A motor swings each arm of a hand controller by a wire rope on this part's rim. Datum: pivot and middle plane.

- Swing: 54 degrees each way; in mid-swing the capstan lies 120 degrees from the elbow.
- Rope: 0.6 mm, on a radius of 64.5 mm, peak pull 89 N. It walks up to 3.6 mm to either side of the middle plane.
- Rope ends: one on a reel (4 mm barrel, 7.4 mm flange, M2.5 screw), the other through a spring 4 mm across and 17 long. On its way to them the rope must not bend tighter than 3 mm radius.
- Pivot shaft: a flange 27 mm across and 2.5 thick, with three M2.5 screws on a radius of 9.8 mm.
- Elbow, 80 mm from the pivot: two flanged bearings, 7 x 19 x 6 mm, shoulders 16 mm apart. Tilting moment about 10 N m.
- A fixed stop pin with a 6 mm sleeve, 24 mm from the pivot, toward the capstan. It reaches 4 mm into the part from the shaft's side.
- A cable clip, on one arm of the three: an M2.5 screw from the shaft's side, 32 mm toward the elbow and 7.5 mm aside, toward the straight edge.
- Two countersunk M2 x 6 screws in the other face, 59.5 mm from the pivot, one toward the elbow and one opposite. They hold no other part.
- 300 a year.

The hand feels this part's weight and its bending, so rim, arm and elbow are one flat piece, milled from 7075-T6 and anodised.

The thickness follows from the rope. It walks 3.6 mm either way and is 0.6 thick, so it needs ±3.9 mm. A groove 8 mm wide between two flanges of 1 mm makes 10 mm. Little more than the half of the disc that the swing uses is kept.

Toward the elbow the arm is 24 mm wide. The tilting moment gives 10,000 / (24 × 10² / 6) = 25 MPa there, little for this alloy. The elbow's lug is 16 mm thick, with one through bore for both bearings.

Each end of the rope leaves the rim round a nose of 3 mm radius, into a pocket milled from the face. The reel and its screw can be reached there to tighten the rope.

The shaft's flange sits in a recess, flush. Beside it an arc 4.5 mm deep takes the stop pin, which lands one degree beyond the swing. Shallow slots mark both faces.

The part in build123d (millimetres):

```python
"""Sector."""

import math
from collections import namedtuple
from functools import cache
from build123d import *

Z = Vector(0, 0, 1)
UP = (Align.CENTER, Align.CENTER, Align.MIN)
CUT = Mode.SUBTRACT


def polar(r, degrees):
    return r * math.cos(math.radians(degrees)), r * math.sin(math.radians(degrees))


PITCH = {2: 0.4, 2.5: 0.45, 3: 0.5, 4: 0.7, 5: 0.8, 6: 1}  # ISO coarse threads
CSK = 2.24  # ISO 10642 head, in diameters
RING_PRESS = 0.01
ARM = 80
ARM_ANGLE = 30
ARM_RANGE = (-54, 54)
LUG_W = 16
ELBOW_LUG_R = 12
CLIP_AT = (32, 7.5)
SECTOR_R = 65
SECTOR_T = 10
RIM = 0.5
RIM_T = 1
GROOVE_ENDS, GROOVE_CUTTER = (-202, -22), 20
SPOKES, SPOKE_IN, SPOKE_OUT, SPOKE_SKEW, SPOKE_W = [-5 - 46 * i for i in range(5)], 9, 53, 55, 1.7
HUB_ARC, RIM_HOLES, CORNER_HOLES = (11, 135, 190), [polar(59, -91), polar(59, -95)], [polar(59.5, 6), polar(59.5, 174)]
LUG_BEARING = (7, 19, 6, 22, 1.5, 10.4, 0)
Spring = namedtuple("Spring", "wire outer active_coils free_length fitted_length")
Rope = namedtuple("Rope", "d drum crest pitch ball_hole spring")
Capstan = namedtuple("Capstan", "rope length hub hub_l neck ball bore deep screw screw_l flat")
BASE_ROPE = Rope(d=0.6, drum=7, crest=7.5, pitch=0.65, ball_hole=(1.4, 1.5), spring=Spring(0.8, 4, 16, 23.3, 17))
BASE_CAPSTAN = Capstan(BASE_ROPE, length=18.8, hub=13, hub_l=9, neck=1.5, ball=14.6, bore=6, deep=7.5, screw=3, screw_l=4, flat=2.5)
CAPSTAN_GAP = 1.4
NOSE_R, SLIT, REEL_AT, REEL_POCKET, SPRING_SEAT, SEAT_W = 3, 3.6, 6, 7.8, 1.5, 8  # a round nose leads each end off the rim
FERRULE_HEAD = 1
REEL_D = 4
REEL_T = 1.2


class Wheel(namedtuple("Wheel", "rope floor sweep wraps reel sprung deepest slit", defaults=[SLIT])):
    """A rope's wheel, seen from the side of its pockets. reel and sprung: the angle of that end's nose, and how far the rope bends round it. deepest: how low the spring may lie."""

    @property
    def reach(self):
        """From its axis to the capstan's."""
        return self.floor + 2 * self.rope.d + self.rope.drum / 2

    @property
    def ratio(self):
        return (2 * self.floor + self.rope.d) / (self.rope.drum + self.rope.d)

    @property
    def stagger(self):
        """The wraps walk a pitch at each turn, so the reel's end lies so far above the capstan's ball, and the sprung end so far below."""
        return round((self.wraps + (self.sweep[1] - self.sweep[0]) * self.ratio / 360) * self.rope.pitch / 2, 2)

    @property
    def drop(self):
        """Of the spring below the ball; beyond the capstan's travel the rope rises to it, so that its pocket keeps a floor."""
        return min(self.stagger, self.deepest)


ARM_WHEEL = Wheel(BASE_ROPE, SECTOR_R - RIM, ARM_RANGE, wraps=6, reel=(-183, 90), sprung=(-36, 90), deepest=2)
MOTOR_SEAT = 16
ARM_ROPE = Plane.XY.offset(MOTOR_SEAT - CAPSTAN_GAP - BASE_CAPSTAN.ball)
BASE_STOP_R, STOP_SLEEVE = 24, 6
PIVOT_FLANGE_D = 27
PIVOT_FLANGE_T = 2.5
FLANGE_SCREW_R = 9.8
MACHINING = {}  # for each piece: its shape before drilling, and its holes


def hole(p, kind, points, way, d, depth, **more):
    """Holes from the points along way. kind: drill, flat (flat-bottomed), ream, bore, tap or sink (a cone of 90 degrees, d at its mouth)."""
    if not hasattr(p, "holes"):
        p.blank, p.holes = p.part, []
    p.holes.append(dict(kind=kind, points=[Vector(at) for at in points], way=way, d=d, depth=depth, **more))
    with Locations(*[Plane(Vector(at), z_dir=way) for at in points]):
        if kind == "sink":
            Cone(d / 2, d / 2 - depth, depth, align=UP, mode=CUT)
        else:
            Cylinder(d / 2, depth, align=UP, mode=CUT)


def tapped(p, points, way, d, depth, through=False):
    hole(p, "drill", points, way, d - PITCH[d], depth if through else depth + 2 * PITCH[d], through=through)
    hole(p, "tap", points, way, d, depth, through=through)


def seat(p, at, way, d, depth):
    """A through seat with a lead-in at each end."""
    hole(p, "ream" if d < 25 else "bore", [at], way, d, depth, through=True)
    hole(p, "sink", [at], way, d + 0.6, 0.3)
    hole(p, "sink", [Vector(at) + way * depth], -way, d + 0.6, 0.3)


def pair_seat(p, at, way, bearing, depth):
    """One bore for two bearings, so that they lie in line."""
    seat(p, at, way, bearing[1] - RING_PRESS, depth)


def done(p):
    MACHINING[p.part] = getattr(p, "blank", p.part), getattr(p, "holes", [])
    return p.part


def at_z(points, z):
    return [(x, y, z) for x, y in points]


def level(z):
    return Plane.XY.offset(z)


def round_off(sketch, radius, *points):
    """Rounds the sketch's corners nearest to the points."""
    fillet([sketch.vertices().sort_by_distance((*at, 0))[0] for at in points], radius)


def strip(x0, x1, y0, y1, r=0, mode=Mode.ADD):
    with Locations(((x0 + x1) / 2, (y0 + y1) / 2)):
        RectangleRounded(x1 - x0, y1 - y0, r, mode=mode) if r else Rectangle(x1 - x0, y1 - y0, mode=mode)


def circles(points, d, mode=Mode.ADD):
    with Locations(*points):
        Circle(d / 2, mode=mode)


def rods(points, way, d, length, mode=Mode.ADD):
    with Locations(*[Plane(Vector(at), z_dir=way) for at in points]):
        Cylinder(d / 2, length, align=UP, mode=mode)


def fan(r0, r1, a0, a1, corner=0):
    """Part of a ring."""
    with BuildSketch() as s:
        with BuildLine():
            for r in (r0, r1):
                CenterArc((0, 0), r, a0, a1 - a0)
            for a in (a0, a1):
                Line(polar(r0, a), polar(r1, a))
        make_face()
        if corner:
            fillet(s.vertices(), corner)
    return s.sketch if s.sketch.faces()[0].normal_at().Z > 0 else Sketch([-s.sketch.faces()[0]])


def arc_slot(r, width, a0, a1):
    with BuildSketch() as s:
        add(fan(r - width / 2, r + width / 2, a0, a1))
        circles([polar(r, a0), polar(r, a1)], width)
    return s.sketch


def nose(wheel, sense):
    """The middle of the nose at the reel's end (-1) or the sprung end (1). The rope leaves it on the x axis, along sense * y."""
    angle, bend = wheel.sprung if sense > 0 else wheel.reel
    return Location(polar(wheel.floor - NOSE_R + 0.01, angle), angle + sense * bend)


def lead_out(wheel, sense, width, start, end, corner=0):
    """A band that comes round the nose from the rim and runs on straight."""
    bend = (wheel.sprung if sense > 0 else wheel.reel)[1]
    with BuildSketch() as s:
        add(fan(NOSE_R, NOSE_R + min(width, SLIT - 0.1), *sorted((0, -sense * bend))))
        strip(NOSE_R, NOSE_R + width, *sorted((sense * start, sense * end)), corner)
    return nose(wheel, sense) * s.sketch


def reel_place(wheel):
    """The reel's foot."""
    return nose(wheel, -1) * Pos(NOSE_R - REEL_D / 2, -REEL_AT, wheel.stagger + wheel.rope.d / 2 - REEL_T)


def rope_pockets(plane, wheel):
    """A slit round each nose, the reel's pocket, and the spring's, whose seat is the side of a cross slot."""
    reel, spring, beside = reel_place(wheel).position, wheel.rope.spring, NOSE_R + wheel.rope.d / 2
    with BuildPart() as p:
        with BuildSketch(level(reel.Z)):
            add(lead_out(wheel, -1, wheel.slit, -2 * NOSE_R, REEL_AT + 1, 1.75))
            circles([(reel.X, reel.Y)], REEL_POCKET)
        with BuildSketch(level(-wheel.drop - wheel.rope.d / 2)):
            add(lead_out(wheel, 1, wheel.slit, -2 * NOSE_R, SPRING_SEAT + SLIT, 1.75))
        with BuildSketch(Plane(nose(wheel, 1) * Pos(beside, SPRING_SEAT, -wheel.drop - spring.outer / 2))):
            half = spring.outer / 2 + 0.3
            strip(-SEAT_W / 2, SEAT_W / 2, 0, SLIT, 1.75)
            strip(-half, half, 1, spring.fitted_length + FERRULE_HEAD + 3.5, 1.75)
        extrude(amount=15)
    return plane.location * p.part


def reel_thread(p, plane, wheel):
    tapped(p, [(plane.location * reel_place(wheel)).position], -plane.z_dir, 2.5, 4.4)


def stop_groove(r, pin, at, sweep, play=0.3):
    """The arc in which a fixed pin at that angle runs while the wheel turns through its range; the pin lands one degree beyond."""
    more = 1 - math.degrees(play / r)
    return arc_slot(r, pin + 2 * play, at - sweep[1] - more, at - sweep[0] + more)


@cache
def make_sector():
    half, floor = SECTOR_T / 2, SECTOR_R - RIM
    with BuildPart() as p:
        with BuildSketch() as s:
            Circle(SECTOR_R)
            strip(-SECTOR_R, SECTOR_R, ELBOW_LUG_R, SECTOR_R, mode=CUT)
            strip(0, ARM, -ELBOW_LUG_R, ELBOW_LUG_R)
            round_off(s, 4.5, (SECTOR_R, -ELBOW_LUG_R))
        extrude(amount=half, both=True)
        rods([(ARM, 0, -LUG_W / 2)], Z, 2 * ELBOW_LUG_R, LUG_W)
        extrude(arc_slot(floor + GROOVE_CUTTER / 2, GROOVE_CUTTER, *GROOVE_ENDS), half - RIM_T, both=True, mode=CUT)
        with BuildSketch(level(-half), level(half - 0.5)):
            for a in SPOKES:
                ends = Vector(polar(SPOKE_IN, a + SPOKE_SKEW)), Vector(polar(SPOKE_OUT, a))
                SlotCenterPoint((ends[0] + ends[1]) / 2, ends[1], SPOKE_W)
        extrude(amount=0.5, mode=CUT)
        extrude(level(-half) * arc_slot(HUB_ARC[0], SPOKE_W, *HUB_ARC[1:]), 0.5, mode=CUT)
        # The shaft flange's seat and the stop pin's arc
        rods([(0, 0, half)], -Z, PIVOT_FLANGE_D + 0.04, PIVOT_FLANGE_T, CUT)
        extrude(level(half) * stop_groove(BASE_STOP_R, STOP_SLEEVE, -90 - ARM_ANGLE, ARM_RANGE), -4.5, mode=CUT)
        add(rope_pockets(ARM_ROPE, ARM_WHEEL), mode=CUT)
        pair_seat(p, (ARM, 0, LUG_W / 2), -Z, LUG_BEARING, LUG_W)
        tapped(p, at_z([polar(FLANGE_SCREW_R, 60 + 120 * i) for i in range(3)], half - PIVOT_FLANGE_T), -Z, 2.5, 4.4)
        reel_thread(p, ARM_ROPE, ARM_WHEEL)
        tapped(p, [(*CLIP_AT, half)], -Z, 2.5, 5.5)  # for the cable clip
        hole(p, "drill", at_z(RIM_HOLES, -half), Z, 2.5, 1.5)
        tapped(p, at_z(CORNER_HOLES, -half), Z, 2, 6.6)
        hole(p, "sink", at_z(CORNER_HOLES, -half), Z, CSK * 2, CSK - 1)
    return done(p)


result = make_sector()
```
